Three current sensors, each 72 wide, 66 high and 420 g, sit flush in pockets in the rear face of a breaker's housing. Something has to keep them there and cover their leads. Take the housing's rear face and the centre of the middle blade as datums.

A live copper blade, 50 × 20 mm at up to 690 V, comes out through the middle of each sensor, at 0 and ±85 mm. The pockets are 74 wide, so solid housing for fixing remains between them, about ±42.5. The leads lie in a 7 mm groove centred 51 below the blades and running out to ±85.

When the breaker is pushed home, insulating bushes of 12 mm diameter on the fixed part come to 2.5 mm behind the housing's face, at ±122 across, 8 and 32 above the blades. Elsewhere, within ±130 across, there is 10 mm. Yearly need: 3,000.

One flat plate can hold all three sensors, as nothing here needs depth. GPO-3 laminate insulates and resists tracking beside live copper, and a router cuts it from sheet without a mould.

The bushes decide the thickness. At 2 mm the plate clears them by 0.5; a 3 mm sheet would touch. The plate is 254 × 100 mm, from 56 below the blades to 44 above, so it covers the sensors and the lead groove.

Each blade passes through an opening of 51.2 × 21.2 mm. The 0.6 mm all round means that the housing positions the blade and the plate never pushes on it. Four 4 mm holes for 3.5 mm screws stand at ±42.5, in the solid walls between pockets, 40 below and 32 above the blades. The screw heads fall where there is 10 mm of room. Outer corners are rounded 4 mm and the openings' corners 1.5.

The model, in build123d:

```python
"""Sensor cover. x runs across, y to the rear and z up; the housing's rear face is at y = 276, the middle blade's centre at x = 0, z = 160."""

from build123d import *

ADD = Mode.ADD
CUT = Mode.SUBTRACT
BOTH = (-1, 1)
CLEAR = {3: 3.4, 4: 4.5, 5: 5.5, 6: 6.6, 8: 9, 10: 11, 2.9: 3.2, 3.5: 4, 4.2: 4.6, 4.8: 5.3}
POLE_PITCH = 85
POLES = (-POLE_PITCH, 0, POLE_PITCH)
CASE_BACK = 276
LOAD_Z = 160
BAR_W = 50
BAR_T = 20
SENSOR_SCREWS = [(s * POLE_PITCH / 2, z) for s in BOTH for z in (120, 192)]


def front(y):
    """Its normal points to the front."""
    return Plane.XZ.offset(-y)


def grown(area, by):
    return area[0] - by, area[1] + by, area[2] - by, area[3] + by


def around(centre, width, height):
    return centre[0] - width / 2, centre[0] + width / 2, centre[1] - height / 2, centre[1] + height / 2


def discs(d, *centres, mode=ADD):
    with Locations(*centres):
        Circle(d / 2, mode=mode)


def field(u0, u1, v0, v1, r=0, mode=ADD):
    """A rectangle by its edges; with r it is rounded, up to a slot or a disc."""
    width, height = abs(u1 - u0), abs(v1 - v0)
    with Locations(((u0 + u1) / 2, (v0 + v1) / 2)):
        if r <= 0:
            Rectangle(width, height, mode=mode)
        elif 2 * r < min(width, height) - 0.01:
            RectangleRounded(width, height, r, mode=mode)
        elif abs(width - height) < 0.01:
            Circle(width / 2, mode=mode)
        else:
            SlotOverall(max(width, height), min(width, height), rotation=90 * (height > width), mode=mode)


with BuildPart() as cover:
    with BuildSketch(front(CASE_BACK)):
        field(-127, 127, 104, 204, r=4)
        for x in POLES:
            field(*grown(around((x, LOAD_Z), BAR_W, BAR_T), 0.6), r=1.5, mode=CUT)
        discs(CLEAR[3.5], *SENSOR_SCREWS, mode=CUT)
    extrude(amount=-2)

result = cover.part
```
